- Floor of a benchtop sample changer: carries both drive units, the control board and the rear connectors, and closes the cover from below. 100 a year, dry indoor use.
- Datum: carousel axis, underside of floor; x right, y back.
- Cover: inside 257 x 382 (y -128.5 to 253.5), lower face at z 15; M3 nuts at (±122; -87.5, 62.5, 212.5) and (±87.5, -122). Its rear is open for the connectors at x -97 to -53 and 57 to 87, up to z 78; the rinse hoses leave through it at x 103, z 32 and 54.
- Carousel drive: pilot hole 4.4 at (-63, 0), slot 4.4 x 7.4 along x at (105, 0); M4 at y ±18 beside each. The right foot may lie 1.1 off in x.
- Lift unit: pilot hole 4.4 at (22, 205), slot 4.4 x 6.4 along x at (-79, 205); M4 at (-79, 192), (-79, 231), (22, 193), (22, 217).
- Key access to motor screws: 31 squares about (-79, 209) and (41.5, 165.6); (59.5, ±21.9).
- Board: M3 at x -105, -30, 45; y 37, 127; 8 up.
- Cable clips: M3, 8 up, at (-80, 150), (58, 220), (-33, -52), (96, 75), (-96.5, 165), (94.5, 195), (94.5, 135), and for two posts at (54.8, 59.8), (-92, 150).
- Rinse port: above (88.6, 174.2); a leak must run out through the floor.
- Connectors face backward, up to z 77.
- Load: 8 kg in all.

The floor sets the carousel's axis and the lift's column to each other, so it should not flex. Steel DC01, 1.5 mm thick, is three times as stiff as aluminium of the same gauge. Laser and brake need no tooling at this volume.

The sheet becomes a tray, 234 x 349 mm, whose walls stiffen it. Its rims turn outward at the cover's lower face. The rear rim turns up again as the connector panel, which saves a separate piece and its joint. That makes nine bends.

Bends scatter, so the eight rim holes are drilled afterwards in a jig that sits on the pilots' holes. They are 4 mm for M3 screws, which leaves 0.5 mm of float.

Short standoffs pressed into round 4.2 mm holes become the pilots. The carousel drive's right-hand screws get slots 3 mm longer than their width, for that foot's error. Key holes of 7 mm lie under the motor screws. Three feet stand without rocking on an uneven bench.

The part in build123d (millimetres):

```python
"""Base. A tray with rims for the cover; its rear rim rises as the connector panel. Origin under the floor."""

import math
from build123d import *

SHEET = 1.5  # also the inside radius of its bends
EDGE = 2 * SHEET  # outside radius of a bend
SEAM = 0.2  # root gap of a corner seam; the ground bead is left undrawn
EDGE_ROUND = 0.2  # the base is too large to tumble: both faces of its blank are brushed to this radius; small holes, hidden windows and corner reliefs are drawn square
WIDTH = 260
FRONT = -130
BASE_Z = 12  # the floor's height over the bench; SKIRT_Z, PANEL_TOP and the connectors' z count from the bench too
SKIRT_Z = 27
SIDE_SCREWS, FRONT_SCREWS = [(x, y) for x in (-122, 122) for y in (-87.5, 62.5, 212.5)], [(x, -122) for x in (-87.5, 87.5)]
COVER_SCREWS = SIDE_SCREWS + FRONT_SCREWS  # under the cover's nuts; drilled after bending
COVER_HOLE = 4  # in the base's rims, 0.5 of float under a flanged head
BASE_HALF, BASE_FRONT, BASE_REAR, RIM_INSET = 117, -106, 243, 4
PANEL_Y, PANEL_TOP, PANEL_RIGHT = 253, 92, 90  # outer face of the connector panel; it ends short of the hoses
FEET = [(0, -77), (-92, 209), (92, 209)]
SERIAL, PUMP, SOCKET, FUSE, SWITCH = (-75, 55), (-75, 82), (72, 41), (72, 59), (72, 77)  # x, z on the panel
SERIAL_SCREWS = 25  # D-sub, shell size E
SWITCH_CUT_OUT = (19.2, 13)
CLIP = (4, 8)
WIDE_CLIP = (7, 9.5)
CLIPS = {"swing barrier": (-72, 150, 180), "lift barrier": (58, 228, -90), "carousel barrier": (-25, -52, 180), "lamp": (104, 75, 180)}  # x, y, turn; on standoffs
WIDE_CLIPS = {"left": (-106, 165, 0), "right rear": (104, 195, 180), "right front": (104, 135, 180)}
LOOP_CLIP = (50, 68, -60)
MOTOR_CLIP = (-84, 150, 180)  # on a second post; it keeps the lift motor's cable out of the cover's way
KEY_HOLE = 7  # lets a key through the base to each motor's screws
LEAK_HOLE = 6  # in the floor under the rinse port
NEMA_PITCH = 31
BELT_PITCH = 2
BELT_SLACK, BELT_TAKE_UP = 5, 1  # a motor slides in until its belt passes over the flange, and out to tighten it
BELT_SLOT = BELT_SLACK + BELT_TAKE_UP
MOTOR_PULLEY = (20, 5, 16, 16, 7)  # teeth, bore, flange, hub, hub length
SPINDLE_PULLEY = (100, 10, 68, 22, 7)
SCREW_PULLEY = (20, 8, 16, 16, 7)
SWING_PINION = (16, 5, 13, 13, 6)
COLUMN_PULLEY = (64, 6, 45, 18, 7)
CAROUSEL_BELT, LIFT_BELT, SWING_BELT = 125, 79, 104  # teeth


def centre_distance(belt, big, small):
    step = (big[0] - small[0]) * BELT_PITCH / (2 * math.pi)
    straight = BELT_PITCH * (belt - (big[0] + small[0]) / 2) / 2
    distance = straight
    for _ in range(20):
        lean = math.asin(step / distance)
        distance = (straight - step * lean) / math.cos(lean)
    return distance


def polar(radius, angle, centre=(0, 0)):
    return centre[0] + radius * math.cos(math.radians(angle)), centre[1] + radius * math.sin(math.radians(angle))


def motor_holes(x, y):
    return [(x + a * NEMA_PITCH / 2, y + b * NEMA_PITCH / 2) for a, b in ((-1, -1), (1, -1), (1, 1), (-1, 1))]


BRIDGE_LEFT = -49
BRIDGE_RIGHT = 91
BRIDGE_PINS = [(BRIDGE_LEFT - 14, 0), (BRIDGE_RIGHT + 14, 0)]
BRIDGE_SCREWS = [(x, y) for x, _ in BRIDGE_PINS for y in (-18, 18)]
BRIDGE_FLOAT = 3  # the right foot lies four bends from the left: its pilot and, in the base, its screws have slots
CAROUSEL_MOTOR = (centre_distance(CAROUSEL_BELT, SPINDLE_PULLEY, MOTOR_PULLEY), 0)
CAROUSEL_MOTOR_SCREWS = [polar(NEMA_PITCH / math.sqrt(2), side * 90, CAROUSEL_MOTOR) for side in (-1, 1)]  # the motor stands cornerwise: its screws lie beside the belt
COLUMN = (-20, 157)
ARM_ANGLE = 9
REACH = 110
RINSE = polar(REACH, ARM_ANGLE, COLUMN)
LEAD_SCREW = (0, 52)
FRAME_SCREWS, FRAME_PINS = [(-59, 35), (-59, 74), (42, 36), (42, 60)], [(42, 48), (-59, 48)]
LIFT_MOTOR = (-centre_distance(LIFT_BELT, SCREW_PULLEY, MOTOR_PULLEY), LEAD_SCREW[1])
SWING_LEAN = 8
SWING_MOTOR = polar(centre_distance(SWING_BELT, COLUMN_PULLEY, SWING_PINION), SWING_LEAN)
BOARD = (-30, 82)
BOARD_SCREWS = [(x, y) for x in (-75, 0, 75) for y in (-45, 45)]
CLEARANCE = {2.5: 2.9, 3: 3.4, 4: 4.5}
CLINCH = {3: (4.2, 6.3, 1.5), 4: (5.4, 7.9, 2)}  # hole, body, height
DOWN = (Align.CENTER, Align.CENTER, Align.MAX)
CUT = Mode.SUBTRACT


def outline(points):
    with BuildSketch() as flat:
        Polygon(*[p[:2] for p in points], align=None)
        for x, y, *corner in points:
            if corner:
                vertex = flat.vertices().sort_by_distance((x, y, 0))[0]
                fillet(vertex, corner[0]) if corner[0] > 0 else chamfer(vertex, -corner[0])
    return flat.sketch


def bent(line, thickness=SHEET):
    """Section of a sheet that lies to the left of the line and turns square corners."""
    ways = [Vector(b[0] - a[0], b[1] - a[1]).normalized() for a, b in zip(line, line[1:])]
    near, far = [], []
    for k, (x, y) in enumerate(line):
        sides = ways[max(k - 1, 0):k + 1]
        across = (x - thickness * sum(w.Y for w in sides), y + thickness * sum(w.X for w in sides))
        radii = [(), ()] if len(sides) == 1 else [(2 * thickness,), (thickness,)][::round(sides[0].cross(sides[1]).Z)]
        near.append((x, y, *radii[0]))
        far.append((*across, *radii[1]))
    return outline(near + far[::-1])


def across_y(section, y0, y1):
    extrude(Plane.XZ.offset(-y0) * section, y1 - y0, dir=(0, 1, 0))


def across_x(section, x0, x1):
    extrude(Plane.YZ.offset(x0) * section, x1 - x0, dir=(1, 0, 0))


def block(x0, x1, y0, y1, z0, z1, mode=Mode.ADD):
    with Locations((min(x0, x1), min(y0, y1), min(z0, z1))):
        Box(abs(x1 - x0), abs(y1 - y0), abs(z1 - z0), align=Align.MIN, mode=mode)


def underneath(spots, z=0):
    return Locations(*[Location((x, y, z), (180, 0, 0)) for x, y in spots])


def bore(d, depth, lead_in=0):
    Cylinder(d / 2, depth, align=DOWN, mode=CUT)
    if lead_in:
        Cone(d / 2, d / 2 + lead_in, lead_in, align=DOWN, mode=CUT)


def slots(spots, width, z, depth, length=BELT_SLOT):
    with BuildSketch(Plane.XY.offset(z)) as flat:
        with Locations(*spots):
            SlotCenterToCenter(length, width)
    extrude(flat.sketch, depth, mode=CUT)


def cut_edges(sheet):
    """The long straight edges that the laser leaves round both faces of a sheet."""
    rims = [face for face in sheet.faces() if 2 * face.area < SHEET * sum(edge.length for edge in face.edges())]
    cut = {edge for face in rims for edge in face.edges()}
    return ShapeList(edge for face in sheet.faces() - rims for edge in face.outer_wire().edges().filter_by(GeomType.LINE) if edge in cut and edge.length > 2 * EDGE)


def from_column(spots):
    return [(COLUMN[0] + x, COLUMN[1] + y) for x, y in spots]


def from_board(spots):
    return [(BOARD[0] + x, BOARD[1] + y) for x, y in spots]


CLIP_SCREWS = [polar(reach, turn, (x, y)) for (_, reach), spots in ((CLIP, CLIPS), (WIDE_CLIP, WIDE_CLIPS)) for x, y, turn in spots.values()]
POST_SCREWS = [polar(reach, turn, (x, y)) for (_, reach), (x, y, turn) in ((WIDE_CLIP, LOOP_CLIP), (CLIP, MOTOR_CLIP))]
STANDOFFS, PILOT_PINS = [*from_board(BOARD_SCREWS), *CLIP_SCREWS, *POST_SCREWS], BRIDGE_PINS + from_column(FRAME_PINS)
POSTS, SWING_MOTOR_SCREWS = from_column(motor_holes(*LIFT_MOTOR)), from_column(motor_holes(*SWING_MOTOR))
BASE_HOLES = [(CLINCH[4][0], FEET), (CLINCH[3][0], STANDOFFS), (CLINCH[3][0], PILOT_PINS), (CLEARANCE[4], BRIDGE_SCREWS[:2] + from_column(FRAME_SCREWS)),
              (KEY_HOLE, POSTS + SWING_MOTOR_SCREWS + CAROUSEL_MOTOR_SCREWS), (LEAK_HOLE, [RINSE])]
BASE_SLOTS = BRIDGE_SCREWS[2:]
PANEL_HOLES, RIM_END = [(12.2, SOCKET), (12.2, FUSE), (10.2, PUMP)], PANEL_Y - EDGE - SHEET
PANEL_WINDOWS = [(SWITCH, SWITCH_CUT_OUT), (SERIAL, (19.6, 11.2))]
JACK_SCREWS, JACK_HOLE = [(SERIAL[0] + side * SERIAL_SCREWS / 2, SERIAL[1]) for side in (-1, 1)], 3.2
RIM, RIM_HALF = SKIRT_Z - BASE_Z - SHEET, WIDTH / 2 - RIM_INSET
BASE_ALONG = [(FRONT + RIM_INSET, RIM), (BASE_FRONT, RIM), (BASE_FRONT, 0), (BASE_REAR, 0), (BASE_REAR, RIM), (PANEL_Y, RIM), (PANEL_Y, PANEL_TOP - BASE_Z)]
BASE_ACROSS = [(-RIM_HALF, RIM), (-BASE_HALF, RIM), (-BASE_HALF, 0), (BASE_HALF, 0), (BASE_HALF, RIM), (RIM_HALF, RIM)]

x, y0, y1 = BASE_HALF - EDGE, BASE_FRONT + EDGE, BASE_REAR - EDGE
with BuildPart() as base:
    across_x(bent(BASE_ALONG), -x, x)
    across_y(bent(BASE_ACROSS), y0, y1)
    for side in (-1, 1):  # the walls meet at the corners
        block(side * BASE_HALF, side * (BASE_HALF - SHEET), BASE_FRONT + SHEET + SEAM, BASE_REAR - SHEET - SEAM, EDGE, RIM - SHEET)
    for y in (BASE_FRONT, BASE_REAR - SHEET):
        block(-BASE_HALF, BASE_HALF, y, y + SHEET, EDGE, RIM - SHEET)
    block(PANEL_RIGHT, x, RIM_END, PANEL_Y, 0, PANEL_TOP, CUT)
    for d, spots in BASE_HOLES:
        with underneath(spots):
            bore(d, SHEET)
    slots(BASE_SLOTS, CLEARANCE[4], 0, SHEET, BRIDGE_FLOAT)
    with underneath(COVER_SCREWS, RIM):
        bore(COVER_HOLE, SHEET)
    for d, (x, z) in [*PANEL_HOLES, *[(JACK_HOLE, spot) for spot in JACK_SCREWS]]:
        with Locations(Location((x, PANEL_Y, z - BASE_Z), (-90, 0, 0))):
            bore(d, SHEET)
    for (x, z), (wide, high) in PANEL_WINDOWS:
        with Locations((x, PANEL_Y, z - BASE_Z)):
            Box(wide, 2 * SHEET, high, mode=CUT)
    fillet(cut_edges(base), EDGE_ROUND)

result = base.part
```
